Floor of a benchtop dispenser that drops cells into microplates; 150 a year. Datum: bench under the housing's middle, x right, y rear, z up.
- Underside z 5, on stick-on feet. Fits a skirt 205.9 x 200.9.
- Housing bosses stand at z 14: M3 at (±98.5, -73), (-98.5, 56), (98.5, 88).
- Axis posts stand at z 14: M3 at x 59 and -97, y 69 and 87; and at (±97.5, -89). Those at x 59 and 97.5 must be located exactly.
- Plate drawer (the retainer) from the front: middle x 49.75, body 85.5 wide, tongues 88.5 across and 1.3 thick, sole z 11, end y 59. It mustn't lift; fingers reach under its front.
- The drawer's round nose, radius 4 at (24.75, 57.5), seats in a vee. Magnets 10 x 2 x 3 at x 37.75 and 55.75 hold it home, and an M3 screw from below at (17.75, -56) ends its travel.
- Waste tray from the front: middle x -18.5, sole z 7, flange 58 x 1.5 ending at y 30, lugs 44.4 wide.
- Board 42 x 138, middle (-71.5, -19), underside z 11; M3 at x ±16.5, y 0 and ±64 from its middle.
- Cables of 6 and 3 mm pass below deck level near (-49, 75). Their cover takes M3 at (-63, 72) and (-36, 72), their clip M3 at (-5, 76).
- X home switch stands at z 14: M3 at x -71, y 68.5 and 87.5. Its 2 mm lead comes over from the board, then dips below deck level and reaches it from underneath; its flag, on the moving axis, passes over the cables along y 78.

Everything here needs its place relative to everything else, so I put it all into one 9 mm plate of 6061, milled and anodised, 205.2 x 200.2.

All screws for posts and housing come from below, with heads sunk 3.3 mm. Those holes are made while the blank is still thick. The two located posts get reamed 2 mm dowel holes, 4.5 deep.

The drawer runs in a bay 86 wide. A T-slot cutter undercuts its walls by 1.5 mm to a height of 1.6, which leaves 1.4 mm lips over the tongues. The tray has the same kind of slot: 44.8 wide for the lugs, with a groove 58.6 x 2.2 for the flange. Both mouths are eased. A cut-out 47 wide gives fingers room under the drawer's front.

The board lies on six lands in a pocket 3 mm deeper, so its solder joints hang free. The cables get a curved trough 13 wide and 7 deep, which leaves a 2 mm floor.

The part in FreeCAD (millimetres):

```python
"""Base plate."""

import math
import FreeCAD as App
import Part
from FreeCAD import Vector

WIDTH = 214
DEPTH = 209
FOOT_H = 5
CORNER = 13
DOOR_LEFT = -50
SHELL_SCREWS = [(-98.5, -73), (98.5, -73), (-98.5, 56), (98.5, 88)]
DECK_Z, BASE_INSET = 14, 4.4
BASE_W, BASE_D = WIDTH - 2 * BASE_INSET, DEPTH - 2 * BASE_INSET
BAY_X, BAY_W, BAY_END, BAY_Z = 49.75, 86, 59, 11
UNDERCUT, UNDERCUT_H, UNDERCUT_END = 1.5, 1.6, 58  # the bay's walls overhang the retainer's tongues
MARK_AT, MARK_R, MARK_DEPTH = (16, -82), 4, 0.3  # a pointer marks the corner of well A1
THROAT_W, THROAT_END, NOSE_R = 47, -35, 15  # finger cut-out between the plate guides
LEFT_NOSE, RAMP_TOP, RAMP_DROP = -94, -87, 1.5
LEFT_NOSE_R, DIVIDER_R, BAY_FLARE = 6.5, 2.5, (2.5, 7)  # the mouths of slot and bay are eased
SLOT_W, SLOT_END = 44.8, 24  # 0.4 wider than the tray's lugs in unthinned sheet
GROOVE_W, GROOVE_H, GROOVE_END, GROOVE_R = 58.6, 2.2, 30.3, 16  # T-slot for the tray's flange, 0.7 higher than the sheet
BOARD_AT = (-71.5, -19)
BOARD_SIZE = (42, 138)
BOARD_Z = 11
BOARD_HOLES = [(x, y) for y in (-64, 0, 64) for x in (-16.5, 16.5)]
POCKET_Z = 8
POCKET_GAP = 1
BOARD_LAND = 4
TROUGH_CENTRE, TROUGH_R, TROUGH_SWEEP, TROUGH_W, TROUGH_Z = (-20, 53), 36, 78, 13, 7  # curved cable way under the X flag
COVER_AT = (-49.5, 76)
COVER_HOLES = [(-13.5, -4), (13.5, -4)]
LEAD_WAY_X, LEAD_WAY_W, LEAD_WAY_FROM, LEAD_BAY = -78, 7, 54, 11  # for the leads under the X switch
HARNESS_CLIP = (-5, 76)
CORNER_R = 3.2  # inside corners that a 6 mm cutter leaves
HEAD_SINK = 3.3  # counterbores for M3 cap screws
DOWEL_SEAT, DOWEL_DEPTH = 2, 4.5  # reamed; an m6 dowel is up to 0.008 over
BAY_MAGNETS, BAY_MAGNET, MAGNET_SINK = (-12, 6), (10, 2, 3), 0.3  # from the bay's middle; face to face they hold the retainer home with 9 N
VEE_X = -25
VEE_Y = 57.5
VEE_NOSE_R = 4
OUT_STOP = (-32, -56)
OUT_STOP_SINK = 1
X_AXIS_Y = 78
POST_T = 6
BRACKET_X = 56
TAIL_X = -100
FRONT_POST_X = 97.5
FRONT_POST_Y = -89
FOOT_SCREWS, FOOT_DOWELS = (-9, 9), (-3, 3)  # along the rear posts
FRONT_DOWELS = (-5.5, 5.5)
X_SWITCH_X = -71
TRAY_AT = (-18.5, -40)
TRAY_Z = 7
SWITCH_HOLES = 19
CLEARANCE = {2.5: 2.9, 3: 3.4}


def prism(z, height, corners):
    """An upright prism on a polygon; a corner is (x, y) or, if rounded, (x, y, radius)."""
    points = [Vector(corner[0], corner[1], z) for corner in corners]
    ends, arcs = [], []
    for i, corner in enumerate(corners):
        point = points[i]
        radius = corner[2] if len(corner) > 2 else 0
        if not radius:
            ends.append((point, point))
            arcs.append(None)
            continue
        before = (points[i - 1] - point).normalize()
        after = (points[(i + 1) % len(points)] - point).normalize()
        half = before.getAngle(after) / 2
        start = point + before * (radius / math.tan(half))
        end = point + after * (radius / math.tan(half))
        middle = point + (before + after).normalize() * (radius / math.sin(half) - radius)
        ends.append((start, end))
        arcs.append(Part.Arc(start, middle, end).toShape())
    edges = []
    for i, arc in enumerate(arcs):
        start, end = ends[i - 1][1], ends[i][0]
        if (end - start).Length > 1e-6:
            edges.append(Part.LineSegment(start, end).toShape())
        if arc:
            edges.append(arc)
    return Part.Face(Part.Wire(edges)).extrude(Vector(0, 0, height))


def patch(u0, u1, v0, v1, radius=0):
    return [(u0, v0, radius), (u1, v0, radius), (u1, v1, radius), (u0, v1, radius)]


def hole(d, x, y, z, depth):
    """A cutter that stands on z."""
    return Part.makeCylinder(d / 2, depth, Vector(x, y, z))


def dowel_hole(d, depth, x, y, z):
    """Reamed blind, so that the dowel stops at its depth."""
    lead_in = 0.3
    r, drill_r = d / 2, round(20 * (d - 0.16)) / 40
    tip = depth + 1 + drill_r * math.tan(math.radians(20))
    outline = [(0, 0), (0, -tip), (drill_r, -depth - 1), (drill_r, -depth), (r, -depth), (r, -lead_in), (r + lead_in, 0), (0, 0)]
    face = Part.Face(Part.makePolygon([Vector(x + u, y, z + v) for u, v in outline]))
    return face.revolve(Vector(x, y, z), Vector(0, 0, 1), 360)


POST_SCREWS = [at for x, side in ((BRACKET_X, 1), (TAIL_X, -1)) for at in (*[(x + POST_T / 2, X_AXIS_Y + v) for v in FOOT_SCREWS], (side * FRONT_POST_X, FRONT_POST_Y))]
POST_DOWELS = [(BRACKET_X + POST_T / 2, X_AXIS_Y + v) for v in FOOT_DOWELS] + [(FRONT_POST_X, FRONT_POST_Y + v) for v in FRONT_DOWELS]
COVER_SCREWS = [(COVER_AT[0] + x, COVER_AT[1] + y) for x, y in COVER_HOLES]
BOARD_SCREWS = [(BOARD_AT[0] + x, BOARD_AT[1] + y) for x, y in BOARD_HOLES]
X_SWITCH_SCREWS = [(X_SWITCH_X, X_AXIS_Y + s * SWITCH_HOLES / 2) for s in (-1, 1)]
STOP_SCREW = (BAY_X + OUT_STOP[0], OUT_STOP[1])

front, thick = -BASE_D / 2, DECK_Z - FOOT_H
slot_left, slot_right = TRAY_AT[0] - SLOT_W / 2, TRAY_AT[0] + SLOT_W / 2
bay_left, bay_right = BAY_X - BAY_W / 2, BAY_X + BAY_W / 2
left_guide, right_guide = BAY_X - THROAT_W / 2, BAY_X + THROAT_W / 2
half_w, half_l = BOARD_SIZE[0] / 2 + POCKET_GAP, BOARD_SIZE[1] / 2 + POCKET_GAP

plan_r = CORNER - BASE_INSET
base = prism(FOOT_H, thick, [
    (-BASE_W / 2, front, plan_r),
    (DOOR_LEFT, front),
    (DOOR_LEFT + 3, LEFT_NOSE, CORNER_R),
    (left_guide, LEFT_NOSE, NOSE_R),
    (left_guide, THROAT_END, NOSE_R),
    (right_guide, THROAT_END, NOSE_R),
    (right_guide, front, NOSE_R),
    (BASE_W / 2, front, plan_r),
    (BASE_W / 2, -front, plan_r),
    (-BASE_W / 2, -front, plan_r),
])

# the drawer slides in here, and carries the plate above the deck
relief_r = 4.5  # reliefs in the bay's rear corners, which a cutter would leave round
base = base.cut(prism(BAY_Z, thick, [
    (slot_right, front),
    (bay_right + BAY_FLARE[0], front),
    (bay_right, front + BAY_FLARE[1]),
    (bay_right, BAY_END + relief_r, relief_r),
    (bay_right - 2 * relief_r, BAY_END + relief_r, relief_r),
    (bay_right - 2 * relief_r, BAY_END),
    (bay_left + 2 * relief_r, BAY_END),
    (bay_left + 2 * relief_r, BAY_END + relief_r, relief_r),
    (bay_left, BAY_END + relief_r, relief_r),
    (bay_left, RAMP_TOP, DIVIDER_R),
    (slot_right, RAMP_TOP),
]))
vee_x, vee_r = BAY_X + VEE_X, VEE_NOSE_R * math.sqrt(2)
base = base.cut(prism(BAY_Z, thick, [
    (vee_x + vee_r, VEE_Y, CORNER_R),
    (vee_x, VEE_Y + vee_r, CORNER_R),
    (vee_x - vee_r, VEE_Y, CORNER_R),
    (vee_x, VEE_Y - vee_r, CORNER_R),
]))
magnet_w, magnet_d = BAY_MAGNET[0] + 2.3, BAY_MAGNET[1] + MAGNET_SINK
for x in BAY_MAGNETS:
    base = base.cut(prism(BAY_Z, thick, patch(BAY_X + x - magnet_w / 2, BAY_X + x + magnet_w / 2, BAY_END - magnet_d, BAY_END + magnet_d, 1.1)))
base = base.removeSplitter()

base = base.cut(prism(BAY_Z, UNDERCUT_H, patch(bay_left - UNDERCUT, bay_right + UNDERCUT, front - 2 * GROOVE_R, UNDERCUT_END, GROOVE_R)))

mark = [(MARK_AT[0] + MARK_R * math.cos(math.radians(a)), MARK_AT[1] + MARK_R * math.sin(math.radians(a)), 0.6) for a in (90, 210, 330)]
base = base.cut(prism(BAY_Z - MARK_DEPTH, MARK_DEPTH, mark))

# lead-in ramps on the guides' noses
ramp = Part.Face(Part.makePolygon([
    Vector(slot_right, RAMP_TOP, BAY_Z),
    Vector(slot_right, front, BAY_Z),
    Vector(slot_right, front, BAY_Z - RAMP_DROP),
    Vector(slot_right, RAMP_TOP, BAY_Z),
]))
base = base.cut(ramp.extrude(Vector(bay_right - slot_right, 0, 0)))

# waste tray's slot, flared at its mouth
mouth = slot_right + LEFT_NOSE_R + 0.3
base = base.cut(prism(TRAY_Z, thick, [
    (slot_left - 7, front),
    (mouth, front),
    (mouth, LEFT_NOSE),
    (slot_right, LEFT_NOSE, LEFT_NOSE_R),
    (slot_right, SLOT_END, CORNER_R),
    (slot_left, SLOT_END, CORNER_R),
    (slot_left, front + 7),
]))
base = base.cut(prism(TRAY_Z, GROOVE_H, patch(TRAY_AT[0] - GROOVE_W / 2, TRAY_AT[0] + GROOVE_W / 2, front - 2 * GROOVE_R, GROOVE_END, GROOVE_R)))

# board pocket, with six lands under the screws
base = base.cut(prism(BOARD_Z, thick, patch(BOARD_AT[0] - half_w, BOARD_AT[0] + half_w, BOARD_AT[1] - half_l, BOARD_AT[1] + half_l, CORNER_R)))
land_x, land_y = [v - BOARD_LAND for v in BOARD_HOLES[-1]]
pocket = [
    (land_x, -half_l),
    (land_x, -land_y),
    (half_w, -land_y),
    (half_w, -BOARD_LAND),
    (land_x, -BOARD_LAND),
    (land_x, BOARD_LAND),
    (half_w, BOARD_LAND),
    (half_w, land_y),
    (land_x, land_y),
    (land_x, half_l),
]
pocket += [(-x, -y) for x, y in pocket]
base = base.cut(prism(POCKET_Z, thick, [(BOARD_AT[0] + x, BOARD_AT[1] + y, CORNER_R) for x, y in pocket]))

lead_left, lead_right = LEAD_WAY_X - LEAD_WAY_W / 2, LEAD_WAY_X + LEAD_WAY_W / 2
base = base.cut(prism(TROUGH_Z, thick, [
    (lead_left, LEAD_WAY_FROM, CORNER_R),
    (lead_right, LEAD_WAY_FROM, CORNER_R),
    (lead_right, X_AXIS_Y - LEAD_BAY / 2, CORNER_R),
    (X_SWITCH_X + LEAD_WAY_W / 2, X_AXIS_Y - LEAD_BAY / 2, CORNER_R),
    (X_SWITCH_X + LEAD_WAY_W / 2, X_AXIS_Y + LEAD_BAY / 2, CORNER_R),
    (lead_left, X_AXIS_Y + LEAD_BAY / 2, CORNER_R),
]))


def polar(r, angle):
    a = math.radians(angle)
    return Vector(r * math.cos(a), r * math.sin(a), 0)


centre = Vector(*TROUGH_CENTRE, TROUGH_Z)
inner, outer = TROUGH_R - TROUGH_W / 2, TROUGH_R + TROUGH_W / 2
a0, a1 = 90, 90 + TROUGH_SWEEP
am = (a0 + a1) / 2
bend = Part.Wire([
    Part.Arc(centre + polar(outer, a0), centre + polar(outer, am), centre + polar(outer, a1)).toShape(),
    Part.Arc(centre + polar(outer, a1), centre + polar(TROUGH_R, a1) + polar(TROUGH_W / 2, a1 + 90), centre + polar(inner, a1)).toShape(),
    Part.Arc(centre + polar(inner, a1), centre + polar(inner, am), centre + polar(inner, a0)).toShape(),
    Part.Arc(centre + polar(inner, a0), centre + polar(TROUGH_R, a0) + polar(TROUGH_W / 2, a0 - 90), centre + polar(outer, a0)).toShape(),
])
base = base.cut(Part.Face(bend).extrude(Vector(0, 0, thick)))

for x, y in BOARD_SCREWS:
    base = base.cut(hole(3, x, y, FOOT_H, BOARD_Z - FOOT_H))
for x, y in X_SWITCH_SCREWS + COVER_SCREWS + [HARNESS_CLIP]:
    base = base.cut(hole(3, x, y, FOOT_H, thick))
for x, y in POST_DOWELS:
    base = base.cut(dowel_hole(DOWEL_SEAT, DOWEL_DEPTH, x, y, DECK_Z))
for x, y in POST_SCREWS + SHELL_SCREWS:
    base = base.cut(hole(CLEARANCE[3], x, y, FOOT_H, thick))
    base = base.cut(hole(6, x, y, FOOT_H, HEAD_SINK))
base = base.cut(hole(3, *STOP_SCREW, FOOT_H, BAY_Z - FOOT_H))
base = base.cut(hole(6, *STOP_SCREW, FOOT_H, OUT_STOP_SINK))

result = base.removeSplitter()
Part.show(result)
```
